- A strain wave reducer's wave generator sits on a small input shaft in an exoskeleton joint. This part keeps it from moving along the shaft toward the outer bearing.
- Shaft: 8 mm, turning with this part.
- Generator: its end face is 1 mm from the bearing, and its bore is 10 mm.
- Bearing 688: inner ring 8 to 10.6 mm across. Its outer ring, which stands still, begins at 13.4 mm; the shield fixed in it reaches in to 10.7 mm, 0.3 mm below the rings' faces.
- Axial thrust: about 70 N at the joint's peak torque of 80 N m.
- Runs in grease at up to about 3,100 rpm.
- Quantity: 240 a year.

Because the generator's bore is wider than the shaft, the bearing's inner ring overlaps it by only 0.3 mm all round. A flat ring bridges the two.

The outside diameter is the real choice. It must be well over 10 mm to catch the generator, yet stay below 13.4 mm to miss the standing outer ring. At 12.4 mm it overlaps the generator by 1.2 mm all round and clears the outer ring by 0.5 mm. It does turn over the standing shield, with a gap of 0.3 mm, so it must be flat and free of burrs. The bore is 8.2 mm, so it slips over the shaft. On the inner ring it bears on about 35 mm², so 70 N gives 2 MPa.

Thickness decides the generator's play. Spring steel strip comes rolled to 1 mm, flat and hard, so nothing has to be ground. Laser cutting gives both circles in one go, and the ring is deburred on both faces and blackened.

CAD program (CadQuery, mm):

```python
"""Wave spacer."""

import cadquery as cq

SHAFT_D = 8
WAVE_BORE = 10
BALL_Z = (30, 46)
WAVE_Z = (41, 45)


def wave_spacer():
    """Shuts the wave generator in between the shaft's collar and the bearing."""
    return (
        cq.Workplane("XY")
        .circle(WAVE_BORE / 2 + 1.2)
        .circle((SHAFT_D + 0.2) / 2)
        .extrude(BALL_Z[1] - WAVE_Z[1])
    )


result = wave_spacer()
```
